Job: bring the current out of the top of a potted stud diode to its lead. Heights are from the diode's seat.

- At 5.9 the part is soldered on a 7 mm molybdenum disc, in a furnace above 290 °C. A brittle chip lies under the disc.
- Epoxy surrounds it up to 10.3, in a tube of 14 bore.
- The lead ends in a flat copper tab, 6.6 high and 6 long, centred at 20.5. The tab lies against an upright face, with a dimple of 2.8 diameter and 0.5 height at its middle, and is soldered there. The lead leaves horizontally.
- Nothing may stand above 25.4.

The diode spins, so the lead end pulls sideways with 23 N at 20.5, and it can twist the part too. Neither may reach the chip. Current is 40 A rms. We need 120,000 a year.

The worst section is where the pin leaves the epoxy: 23 N × 10.2 mm = 235 N·mm. On a 3 mm round that is 89 MPa. Copper annealed by the furnace would bend, so the wire is CuCr1Zr. Its 7.1 mm² carries 40 A at 5.7 A/mm².

The foot is upset to 5.5 diameter and 1.8 high, which takes two wire diameters of stock. Four flats, 4.5 across, are milled on it, so the epoxy takes the twist. There is 2.6 mm of epoxy above the head to hold it down.

The top is pressed to a lug 5.9 wide and 1.2 thick, from 17 to 24, so the 6.6 mm tab fits within the flat's height. A 3 mm hole at 20.5 takes the dimple with 0.1 mm of play a side. Below the lug, 3.6 mm of run-out leads back to round wire. Nickel plating takes both solders.

The model, in FreeCAD:

```python
"""Lug pin."""

import math

import FreeCAD as App
import Part
from FreeCAD import Vector

PEDESTAL_TOP = 4.6
DISC_T = 0.5
CHIP_T = 0.3
PIN_D, PIN_TOP = 3, 24
PIN_HEAD_D, PIN_HEAD_AF, PIN_HEAD_H = 5.5, 4.5, 1.8  # its flats pass the lead's twist to the resin
LUG_L, LUG_HOLE, LUG_Z = 7, 3, 20.5
LUG_W, LUG_T = 1.96 * PIN_D, 0.4 * PIN_D
RUN_OUT = 1.2  # a pressed flat is round again after so many diameters
CHIP_Z = PEDESTAL_TOP + DISC_T
PIN_Z = CHIP_Z + CHIP_T + DISC_T

flat_z = PIN_TOP - LUG_L
round_z = flat_z - RUN_OUT * PIN_D
up = Vector(0, 0, 1)

head = Part.makeCylinder(PIN_HEAD_D / 2, PIN_HEAD_H, Vector(0, 0, PIN_Z)).common(
    Part.makeBox(PIN_HEAD_AF, PIN_HEAD_AF, PIN_HEAD_H,
                 Vector(-PIN_HEAD_AF / 2, -PIN_HEAD_AF / 2, PIN_Z)))
shank = Part.makeCylinder(PIN_D / 2, round_z - PIN_Z, Vector(0, 0, PIN_Z))

# the lug's outline, from the +x end of its +y side
x, y = (LUG_W - LUG_T) / 2, LUG_T / 2
flat = [
    Part.makeLine(Vector(x, y, flat_z), Vector(-x, y, flat_z)),
    Part.makeCircle(y, Vector(-x, 0, flat_z), up, 90, 270),
    Part.makeLine(Vector(-x, -y, flat_z), Vector(x, -y, flat_z)),
    Part.makeCircle(y, Vector(x, 0, flat_z), up, -90, 90),
]
flat_face = Part.Face(Part.Wire(flat))
lug = flat_face.extrude(Vector(0, 0, LUG_L))

# the round's arcs, each running out from one edge of the lug
corner = math.degrees(math.atan2(y, x))
angles = [0, 180 - corner, 180 + corner, 360 - corner, 360]
arcs = [Part.makeCircle(PIN_D / 2, Vector(0, 0, round_z), up, a, b)
        for a, b in zip(angles, angles[1:])]
faces = [Part.makeRuledSurface(arc, edge) for arc, edge in zip(arcs, flat)]
shell = Part.Shell(faces + [Part.Face(Part.Wire(arcs)), flat_face])
shell.sewShape()
neck = Part.Solid(shell)

pin = head.multiFuse([shank, neck, lug]).removeSplitter()
hole = Part.makeCylinder(LUG_HOLE / 2, 2 * PIN_D, Vector(0, -PIN_D, LUG_Z), Vector(0, 1, 0))

result = pin.cut(hole)
Part.show(result)
```
